A small solar car rolls on two 2 mm steel axles, and this side member holds them parallel and lets them turn. Measured from the middle of its length, the axles cross it at 42.5 mm either way; its flat top lies 5 mm above their centres. A platform rests on the top from 2 to 52 mm on one side and presses down with 25 N, centred at 27 mm. A crossbar rests on the top 13.5 mm to the other side. Wheel hubs may rub the outer face. The car is built by children in dry rooms, must not give splinters, and has no room in its budget for separate bearings. We need 100,000 a year.

The rail can be the bearing itself if the wood is thick enough to guide the wire. A 10 mm square pine strip does this, and placing the holes at mid-height puts the top 5 mm above the axles as required.

Each hole is 2.2 mm, which gives the 2 mm wire 0.2 mm of clearance. Both are drilled in one jig, so the 85 mm spacing repeats from rail to rail. A 0.3 mm lead-in on each face helps the wire in and removes the torn edge.

The length is 104 mm. It reaches the platform's outer edge, where only the last 0.8 mm stands over the rounded end, and leaves 9.5 mm of wood beyond each hole centre. Under 25 N the bending moment is 25 × 15.5 × 69.5/85 = 317 N·mm, or about 2 MPa, so bending doesn't set the section.

Barrel sanding rounds all the edges to about 0.8 mm. If only the long ones were rounded, the four edges round each sawn end would stay sharp and could give splinters, so the strip is cut to length first and sanded in the barrel afterwards. The rail is symmetrical, so it fits either side of the car.

CAD program (build123d, mm):

```python
"""Rail."""

from build123d import *

STICK = 10  # square pine strip of rails and crossbar
STICK_R = 0.8  # sanded edges
RAIL_L = 104
WHEELBASE = 85
AXLE_HOLE = 2.2
LEAD_IN = 0.3  # chamfer at both mouths of each axle hole

with BuildPart() as rail:
    Box(RAIL_L, STICK, STICK)
    fillet(rail.edges(), STICK_R)  # the sawn ends too, against splinters
    for side in (Plane.XZ, -Plane.XZ):
        with Locations(side.offset(STICK / 2)), GridLocations(WHEELBASE, 0, 2, 1):
            CounterSinkHole(AXLE_HOLE / 2, AXLE_HOLE / 2 + LEAD_IN, counter_sink_angle=90)

result = rail.part
```
